Tray under seven wire drives worn on a forearm. Datum, mm: forearm axis X0 Z0, housing's rear Y0, Z up, thumb at −X.
1. Arm lining: outside radius 33 on the thumb side, flat at Z33 from X0 to X41.
2. Drives 12.4 wide, feet 6.5 below axis, sprung arms up to 14.6 above. Five from X−15.2 at 12.6 pitch, Z41.5, front Y64. Two at X−42.5: Z16.5, front Y64; inverted, Z2.7, front Y47.
3. Each front: two M2 threads, 4 toward −X (inverted +X), Z±4.8; its wire leaves 4.5 to the other side, 42° down through Z5.2, 4 ahead (inverted: level, Z11.5).
4. Cover: joint at Z38.5; M2.5 screws from below at XY (−2.6,66.5), (35.2,66.5), (−42,66.5), (52.5,7.2), into bosses that end at Z49, 49, 25 and 38.5.
5. Port board, Z36.5: M2 at (46.2,13.7), (46.2,32.9). Through the +X wall: USB-C plug at Y17.5, Z39.1; stop key's stem, 5 square, at Y30.2, Z41.5. Main board, sloping 40°, 40.5 off axis: M2 at (−10,6.8), (9.5,7), (−9,23).
6. Battery 55×17×14, centred (14.2,12.4), on 0.5 foam tape.
7. Strap 50 wide, 80 N, on 3×60 pins at XZ (42.75,25), (−29.9,−20.9).
8. Wires pull 45 N together. Indoors; 20 yearly.

Twenty a year with this many seats suits a filament print in PETG, drilled to size afterwards. It is printed solid, standing on its front wall, so that the saddle's curve and the strap's pull both lie within the layers.

A 2 mm floor follows the 33 mm lining. Ribs 0.7 mm high centre the five back drives by their feet; each thumb drive lies against one. For six of the drives the front wall is a 6 mm sill: the M2 screws grip 3 mm of it, their heads sit in counterbores, and each wire has its own eyelet hole.

Each strap pin runs in two eyes with 3.2 mm bores, and 51.2 mm between them clears the webbing. At the lug the rear eye hangs from a section of 2.5 × 4.15 mm. Half of 80 N gives 3.9 MPa there, which is low for PETG.

Posts under the boards take heat-set inserts, and a walled bay keeps the battery in place. The cover's screws pass up through countersunk holes, two of them under the lining.

The model, in build123d:

```python
"""Base."""

import math
from functools import cache
from build123d import *

WALL, GAP = 2.0, 0.25  # the wall, and the play between printed pieces
LENGTH, REAR_LENGTH = 70.0, 38.0
BACK_Z, BACK_END_X = 53.5, 58.0  # back wing
RAISED_Z, RAISED_X0, RAISED_X1 = 60.0, -24.0, 44.0  # raised front section
THIN_WALL = 1.2  # where an idler's hood or the stop switch's legs need room
THUMB_X, THUMB_TOP_Z, THUMB_END_Z = -52.0, 33.0, -13.5  # thumb wing
STEP_Y, THUMB_STEP_Z = 49.0, -3.5  # the step in its end
RIM_Z, RIM_X = 38.5, -36.5  # where shell and base part
FACET_ANGLE = 40.0
FACET_N, RECESS_N, RIM_N = 53.8, 48.0, 38.0  # facet, floor of the recess and rim, from the forearm's axis
REAR_R, RIDGE_R, FACET_R, RECESS_R, CORNER_R = 3.0, 1.2, 6.0, 4.0, 5.0
SADDLE_R = 33.0
FLOOR = SADDLE_R + WALL
REAR_WALL = 1.35  # the base's own, inside the shell's: it carries the strap's pull across the forearm
STRAP_Y = 32.0
STRAP_PIN_L = 60.0
STRAP_PIN_BORE = 3.2
SLOT_L, LUG_T, EYE_D = 51.2, 2.5, 7.0  # the strap's room between the eyes that hold a pin
LUG_X, LUG_Z, LUG_RIB_Z = 42.75, 25.0, 30.5
TAIL_END = 207.0
TAIL_PIN = 215.0
TAIL_R = SADDLE_R + EYE_D / 2
RIB_H, RIB_PLAY = 0.7, 0.2  # the ribs that a drive's foot drops between
SILL_Z, SILL_N, THUMB_SILL_Z = 49.0, 44.0, 25.0  # the thick front wall that the drives are screwed to
SHELL_SCREWS = [(-2.6, 66.5, SILL_Z), (35.2, 66.5, SILL_Z), (-42.0, 66.5, THUMB_SILL_Z), (52.5, 7.2, RIM_Z)]
SHELL_GRIPS, BOSS_D = (16.0, 16.0, 16.0, 5.5), 6.4
SHELL_SINK = (2.9, 5.7)  # hole and countersink for ISO 10642 M2.5
END_HOLE_D, END_BORE_D, END_GRIP, CHANNEL_W = 2.4, 4.3, 3.0, 2.6  # hole and counterbore for ISO 7045 M2
LINER_D = 2.5
LINER_L = 3.0
LINER_FLANGE_D = 3.6
LINER_BOSS_D = 5.0
LINER_SLOPE, LINER_Y, LINER_Z, LINER_GRIP = 42.0, 16.0, 5.2, 2.2  # a wire's eyelet: its slope, its hole's inner end from the gear motor's face and axis, and the hole's length
LOW_LINER = (-47.0, STEP_Y - WALL + LINER_L, -8.8)  # in the thumb wing's step
DRIVE_PITCH, DRIVE_X, DRIVE_Y = 12.6, -15.2, 52.0  # five in the back wing
THUMB_DRIVE_X, UPPER_DRIVE_Z, LOWER_DRIVE_Y, LOWER_DRIVE_Z = -42.5, 16.5, 35.0, 2.7  # two in the thumb wing
DRIVE_W = 12.4
FOOT_Z = -6.5
PLATE_T = 3.0
CHEEK_TOP = 13.5
HOUSING_END = 12.0
FOOT_CHAMFER = 1.0
END_SCREW_X, END_SCREW_Z = -4.0, 4.8  # the two screws from the base's sill
ARM_X0 = -1.1
ARM_R = 2.0
IDLER_X, IDLER_Y = 4.5, 8.3
HOOD_X = 5.7
HUMP_Y = -2.0
HUMP_RUN = 2.0
POST_D, POST_BORE, POST_DEPTH = 5.6, 3.0, 4.0
MAIN_N = 40.5
MAIN_HOLES = [(-10, 6.8), (9.5, 7), (-9, 23)]
BATTERY_SOCKET = (-18.2, 13.6)
PORT_Z, PORT_T = 36.5, 1.0
PORT_HOLES = [(46.2, 13.7), (46.2, 32.9)]
USB_Y = 17.5
SWITCH_X, SWITCH_Y, SWITCH_H = 55.3, 30.2, 4.0
SWITCH_W = 7.3
SWITCH_LEGS_L = 6.25
KEY_WINDOW = (6.2, 7.2)
BATTERY, BATTERY_AT = (55.0, 17.0, 14.0), (14.2, 12.4)
BATTERY_PAD = (53.0, 15.0, 0.5)
BAY_PLAY, BAY_WALL, BAY_NOTCH = 0.3, 1.2, 9.0
FACET = Plane(Rot(0, -FACET_ANGLE, 0))  # X across the facet, Z square to it
SIN, COS = math.sin(math.radians(FACET_ANGLE)), math.cos(math.radians(FACET_ANGLE))
ALONG = Rot(-90, 0, 0)  # Z along the forearm, and so along a motor's shaft
LOW = (Align.CENTER, Align.CENTER, Align.MIN)
HIGH = (Align.CENTER, Align.CENTER, Align.MAX)
DRIVES = {"thumb side": Pos(THUMB_DRIVE_X, LOWER_DRIVE_Y, LOWER_DRIVE_Z) * Rot(0, 180, 0),
          "thumb back": Pos(THUMB_DRIVE_X, DRIVE_Y, UPPER_DRIVE_Z),
          **{name: Pos(DRIVE_X + k * DRIVE_PITCH, DRIVE_Y, FLOOR - FOOT_Z) for k, name in enumerate(("index", "middle", "wrist", "ring", "little"))}}
WIRE_WAYS = {name: at * Pos(IDLER_X, LINER_Y, LINER_Z) * Rot(90 - LINER_SLOPE, 0, 0) for name, at in DRIVES.items() if name != "thumb side"}
LINERS = {"thumb side": Pos(LOW_LINER) * ALONG, **{name: at * Pos(0, 0, -LINER_GRIP) * Rot(180, 0, 0) for name, at in WIRE_WAYS.items()}}
END_HOLES = [Pos(END_SCREW_X, HOUSING_END, side * END_SCREW_Z) * ALONG for side in (-1, 1)]  # on the spool housing
END_SCREWS = [at * hole * Pos(0, 0, END_GRIP) for at in DRIVES.values() for hole in END_HOLES]
SHELL_SCREW_SEATS = [Pos(x, y, z - grip) * Rot(180, 0, 0) for (x, y, z), grip in zip(SHELL_SCREWS, SHELL_GRIPS)]
STRAP_PINS = [Pos(x, WALL + GAP, z) * ALONG for x, z, _ in (Vector(TAIL_R, 0).rotate(Axis.Z, TAIL_PIN), Vector(LUG_X, LUG_Z))]
MAIN_AT = FACET.location * Pos(0, 0, MAIN_N)
BOARD_POSTS = [MAIN_AT * Pos(s, y) for s, y in MAIN_HOLES]
PORT_POSTS = [Pos(x, y, PORT_Z) for x, y in PORT_HOLES]
STOP_AT = Plane((SWITCH_X, SWITCH_Y, PORT_Z + PORT_T + SWITCH_H), x_dir=(0, 1, 0), z_dir=(1, 0, 0)).location


def across(y):
    """The plane across the arm at y, with X and Z as its axes; it is extruded toward -Y."""
    return Plane.XZ.offset(-y)


def facet_x(n, z):
    return (COS * z - n) / SIN


def facet_z(n, x):
    return (n + SIN * x) / COS


def block(x0, x1, y0, y1, z0, z1):
    return Solid.make_box(x1 - x0, y1 - y0, z1 - z0, Plane((x0, y0, z0)))


def rod(at, d, z0, z1):
    """A cylinder along the Z of a location."""
    return Solid.make_cylinder(d / 2, z1 - z0, Plane(at).offset(z0))


def countersink(at, d, head_d, depth):
    """The hole for an ISO 10642 screw whose head is flush at this place."""
    cone = Solid.make_cone(d / 2, head_d / 2, (head_d - d) / 2, Plane(at).offset((d - head_d) / 2))
    return cone.fuse(rod(at, d, -depth, 0), rod(at, head_d, 0, 14)).clean()


def wing_section(crest, t):
    """A section of the housing, t inside its skin: the saddle, both end walls, and the crest as corners with their radii."""
    r, corners = SADDLE_R + t, [(x, z) for x, z, _ in crest]
    with BuildSketch() as sketch:
        with BuildLine():
            Polyline((0, r), (corners[0][0], r), *corners, (THUMB_X + t, THUMB_END_Z + t), (-r, THUMB_END_Z + t), (-r, 0))
            CenterArc((0, 0), r, 90, 90)
        make_face()
        for x, z, radius in crest:
            if radius > t:
                fillet(sketch.vertices().sort_by_distance((x, z))[0], radius - t)
    return sketch.sketch


@cache
def envelope(t=0.0):
    """The whole housing as a solid, or with t the room inside it."""
    back, top, raised, side = BACK_Z - t, THUMB_TOP_Z - t, RAISED_Z - t, RAISED_X0 + t
    ridge = (THUMB_X + t, top, RIDGE_R)
    crest = [(BACK_END_X - t, back, RIDGE_R), (facet_x(FACET_N - t, back), back, FACET_R), (facet_x(FACET_N - t, top), top, 0), ridge]
    rear, sharp = wing_section(crest, t), wing_section([(x, z, r * (r > REAR_R)) for x, z, r in crest], t)
    front = wing_section([(RAISED_X1 - t, raised, RIDGE_R), (side, raised, RIDGE_R), (side, facet_z(RECESS_N - t, side), RECESS_R + 2 * t),
                          (facet_x(RECESS_N - t, top), top, RECESS_R + 2 * t), ridge], t)
    with BuildPart() as rear_part:
        extrude(across(REAR_LENGTH - t) * sharp, REAR_LENGTH - 2 * t, dir=(0, -1, 0))
        if not t:
            rim = rear_part.faces().sort_by(Axis.Y)[0].edges()
            fillet([e for e in rim if FACET.to_local_coords(e.center()).Z > RECESS_N - 5 or e.center().X > BACK_END_X - 1 or e.center().X < THUMB_X + 1
                    or e.center().Z > BACK_Z - 1], REAR_R)
        extrude(across(REAR_LENGTH) * rear, REAR_LENGTH + 1, dir=(0, -1, 0), mode=Mode.INTERSECT)
    with BuildPart() as part:
        extrude(across(LENGTH - t) * front, LENGTH - REAR_LENGTH - 2 * t, dir=(0, -1, 0))
        with BuildSketch(Plane.XY.offset(-30)):
            with Locations((RAISED_X1 - t, LENGTH - t)):
                Rectangle(CORNER_R - t, CORNER_R - t, align=Align.MAX)
            with Locations((RAISED_X1 - CORNER_R, LENGTH - CORNER_R)):
                Circle(CORNER_R - t, mode=Mode.SUBTRACT)
        extrude(amount=100, mode=Mode.SUBTRACT)
        add(rear_part.part)
        if t:
            with BuildSketch(across(REAR_LENGTH + t)):
                add(rear)
                add(front, mode=Mode.INTERSECT)
            extrude(amount=2 * t)
        with BuildSketch(Plane.YZ.offset(THUMB_X - 1)) as step:
            Polygon((STEP_Y - t, -20), (LENGTH + 1, -20), (LENGTH + 1, 10), (LENGTH - t, 10), (LENGTH - t, THUMB_STEP_Z + t), (STEP_Y - t, THUMB_STEP_Z + t), align=None)
            fillet(step.vertices().sort_by_distance((THUMB_X - 1, LENGTH - t, THUMB_STEP_Z + t))[0], 4 - t)
        extrude(amount=-THUMB_X - SADDLE_R - WALL + 1, mode=Mode.SUBTRACT)
    return part.part


def base_side(gap):
    """What belongs to the base: all under the rim, the thumb wing's floor, and the sill. The shell lifts off along Z."""
    with BuildPart() as part:
        with BuildSketch(across(LENGTH + 1)):
            Polygon((70, RIM_Z), (facet_x(RIM_N, RIM_Z), RIM_Z), (RIM_X - gap, facet_z(RIM_N, RIM_X - gap)), (RIM_X - gap, -30), (70, -30), align=None)
        extrude(amount=LENGTH + 2)
        beside = WALL + GAP - gap
        inside, x0, x1, n = THUMB_X + beside, RAISED_X0 + beside, RAISED_X1 - beside, SILL_N + gap
        add(block(inside, RIM_X, beside, LENGTH + 1, -30, UPPER_DRIVE_Z + FOOT_Z))
        with BuildSketch(across(DRIVE_Y + HOUSING_END - gap)):
            Polygon((x1, 0), (x1, SILL_Z), (x0, SILL_Z), (x0, facet_z(n, x0)), (facet_x(n, THUMB_SILL_Z), THUMB_SILL_Z), (inside, THUMB_SILL_Z), (inside, 0), align=None)
        extrude(amount=-10)
    return part.part


def ports():
    """Windows in the back wing's end for the USB-C plug and the stop key's stem."""
    z = PORT_Z + PORT_T
    with BuildPart() as part:
        with BuildSketch(Plane.YZ.offset(BACK_END_X - WALL - 1)):
            with Locations((USB_Y, z + 1.6)):
                RectangleRounded(12.6, 6.8, 2)
            with Locations((SWITCH_Y, z + SWITCH_H + (KEY_WINDOW[0] - KEY_WINDOW[1]) / 2)):
                RectangleRounded(*KEY_WINDOW, 0.8)
        extrude(amount=WALL + 2)
    return part.part


def hood_room(top, side=0.0):
    """Room for a tension arm's hood, in the frame of its drive."""
    return block(ARM_X0 - 0.7, HOOD_X + 0.7 + side, HUMP_Y - HUMP_RUN, IDLER_Y + ARM_R + 0.7, CHEEK_TOP, top)


def drive_rib():
    """One of the ribs that centre and square a drive by its housing's chamfered foot."""
    foot = DRIVE_PITCH / 2 - DRIVE_W / 2 + FOOT_CHAMFER - RIB_PLAY
    with BuildPart() as part:
        with BuildSketch(across(HOUSING_END)):
            with Locations((0, FOOT_Z)):
                Trapezoid(2 * foot, RIB_H, 45, align=(Align.CENTER, Align.MIN))
        extrude(amount=HOUSING_END - PLATE_T)
    return part.part


def battery_bay(wall=0.0):
    """The room for the battery, or that with its walls."""
    length, width, height = (size + 2 * (BAY_PLAY + wall) for size in BATTERY)
    with BuildPart() as part:
        with Locations((*BATTERY_AT, FLOOR + BATTERY_PAD[2] + BATTERY[2])):
            Box(length, width, height + 4 if wall else BATTERY_PAD[2] + BATTERY[2], align=HIGH)
    return part.part


rear, sill = WALL + GAP, DRIVE_Y + HOUSING_END
with BuildPart() as part:
    add(envelope())
    add(envelope(WALL), mode=Mode.SUBTRACT)
    add(block(-60, 70, 0, rear + REAR_WALL, -30, 70) & envelope(WALL))
    # The sill, the boss under the shell's rear corner, and a web from the port board's post to the wall
    x, y, z = SHELL_SCREWS[-1]
    solids = [block(THUMB_X, RAISED_X1, sill, LENGTH, THUMB_STEP_Z, SILL_Z), block(x - BOSS_D / 2, BACK_END_X, rear, y + BOSS_D / 2, SADDLE_R, z)]
    solids.append(block(-2, 2, 0, REAR_LENGTH - 1 - PORT_HOLES[1][1], -2, 0).moved(PORT_POSTS[1]))
    add([solid & envelope() for solid in solids])
    add(base_side(0), mode=Mode.INTERSECT)
    add(block(-60, 70, -1, rear, -30, 70), mode=Mode.SUBTRACT)
    add(block(-60, 70, 0, rear + REAR_WALL, -30, 70) & envelope(rear))
    add(rod(LINERS["thumb side"], LINER_BOSS_D, -LINER_L, 0))
    # Seats of the drives that stand over the saddle's curve; the upper thumb drive's is the lower one's sill
    x0, low_sill, ledge = THUMB_X + rear, LOWER_DRIVE_Y + HOUSING_END, LOWER_DRIVE_Z - FOOT_Z
    seats = [block(DRIVE_X - DRIVE_PITCH / 2 - FOOT_CHAMFER, 2, DRIVE_Y + PLATE_T, sill, 20, FLOOR), block(x0, -25, low_sill, sill, THUMB_STEP_Z, UPPER_DRIVE_Z + FOOT_Z),
             block(x0, -25, LOWER_DRIVE_Y + PLATE_T, low_sill + 2, ledge, ledge + WALL), battery_bay(BAY_WALL)]
    add([pedestal & envelope(1.0) for pedestal in seats])
    # A back drive drops between two ribs; a thumb drive slides in against one
    rib, sides = drive_rib(), {"thumb side": (-1,), "thumb back": (1,), "index": (-1, 1)}
    add([rib.moved(at * Pos(side * DRIVE_PITCH / 2, 0)) for name, at in DRIVES.items() for side in sides.get(name, (1,))])
    x, y, z = END_SCREWS[1].position
    add(block(x - 3, -SADDLE_R - 1, low_sill, y, z - 3, 0))
    add(hood_room(LOWER_DRIVE_Z - THUMB_END_Z - THIN_WALL, WALL).moved(DRIVES["thumb side"]), mode=Mode.SUBTRACT)
    # Posts under the boards; the rear ones run into the rear wall
    add([block(-POST_D / 2, POST_D / 2, rear - at.position.Y, 0, -18, 0).moved(at) & envelope(1.0) for at in BOARD_POSTS[:2]])
    add([rod(at, POST_D, -18, 0) & envelope(1.0) for at in BOARD_POSTS])
    add([rod(at, POST_D - 0.4, FLOOR - 1 - PORT_Z, 0) for at in PORT_POSTS])
    # Room under the stop switch's clipped legs
    add(block(-SWITCH_W / 2 - 1.2, SWITCH_W / 2 + 1.2, SADDLE_R + THIN_WALL - STOP_AT.position.Z, 0, -SWITCH_LEGS_L, -1).moved(STOP_AT), mode=Mode.SUBTRACT)
    # The battery's bay, with a notch for its lead
    add(battery_bay(), mode=Mode.SUBTRACT)
    with Locations((BATTERY_AT[0] - BATTERY[0] / 2, BATTERY_SOCKET[1] + 0.5, FLOOR)):
        Box(4 * BAY_WALL, BAY_NOTCH, BACK_Z - FLOOR, align=LOW, mode=Mode.SUBTRACT)
    # Strap lug and strap tail: each has two eyes for a steel pin
    y0, y1 = STRAP_Y - SLOT_L / 2, STRAP_Y + SLOT_L / 2
    add(block(LUG_X - LUG_T / 2, LUG_X + LUG_T / 2, rear, LENGTH - CORNER_R, LUG_Z, SADDLE_R + 1))
    with BuildSketch(across(LENGTH)):
        with BuildLine():
            inner = CenterArc((0, 0), SADDLE_R, 180, TAIL_PIN - 180)
            Polyline(inner @ 0, (-FLOOR, 0), (-FLOOR, THUMB_END_Z), Vector(TAIL_R + 1.5, 0).rotate(Axis.Z, TAIL_PIN), inner @ 1)
        make_face()
    extrude(amount=LENGTH - rear)
    add([rod(at, EYE_D - 0.1, 0, end - rear) for at, end in zip(STRAP_PINS, (LENGTH, LENGTH - CORNER_R))])
    add([block(SADDLE_R - 4, TAIL_R + 4, y0, y1, 0, 10).moved(Rot(0, -TAIL_END, 0)), block(LUG_X - 4, LUG_X + 4, y0, y1, 0, LUG_RIB_Z)], mode=Mode.SUBTRACT)
    add([rod(at, STRAP_PIN_BORE, 0, STRAP_PIN_L) for at in STRAP_PINS], mode=Mode.SUBTRACT)
    # Windows and holes; the lower thumb drive's screws are reached along two channels
    add(ports(), mode=Mode.SUBTRACT)
    add([rod(at, LINER_D, -LINER_L - 0.1, 0.1) for at in LINERS.values()], mode=Mode.SUBTRACT)
    r = LINER_FLANGE_D / 2 + 0.2
    add([rod(at, 2 * r, 0, 8) for at in (*LINERS.values(), *WIRE_WAYS.values())], mode=Mode.SUBTRACT)
    for name, at in WIRE_WAYS.items():
        (x, _, z), right = (at * Pos(0, r)).position, r + (name == "little")
        add([block(-r, right, 0, r, 0, 8).moved(at), block(x - r, x + right, sill, LENGTH, z, z + 6)], mode=Mode.SUBTRACT)  # the way is open at the top
    # Where a wall would be too thin to print, a wire's way opens into the next counterbore, and the outer ones to the sill's ends
    for at, screw in zip(list(WIRE_WAYS.values())[1:], END_SCREWS[7::2]):
        add([block(0, r + 0.1, -1.4, 1.4, 0, 8).moved(at), block(-END_BORE_D / 2 - 0.05, 0, -1.4, 1.4, 0, 8).moved(screw)], mode=Mode.SUBTRACT)
    add([block(0, r + 1, -r, 0, 0, 8).moved(WIRE_WAYS["little"]), block(-3, 0, -1.4, 1.4, 0, 8).moved(END_SCREWS[5])], mode=Mode.SUBTRACT)
    add([bore for at in END_SCREWS for bore in (rod(at, END_HOLE_D, -END_GRIP, 0), rod(at, END_BORE_D, 0, 20))], mode=Mode.SUBTRACT)
    for at, end, way, width in zip(END_SCREWS, (sill, LENGTH), (1, -1), (CHANNEL_W, END_BORE_D)):
        x, y, z = at.position
        add(block(x - width / 2, x + width / 2, y, end, *sorted((z, z + 3 * way))), mode=Mode.SUBTRACT)
    add([countersink(at, *SHELL_SINK, grip + 0.1) for at, grip in zip(SHELL_SCREW_SEATS, SHELL_GRIPS)], mode=Mode.SUBTRACT)
    add([rod(at, POST_BORE, -POST_DEPTH, 0.1) for at in BOARD_POSTS + PORT_POSTS], mode=Mode.SUBTRACT)

result = part.part
```
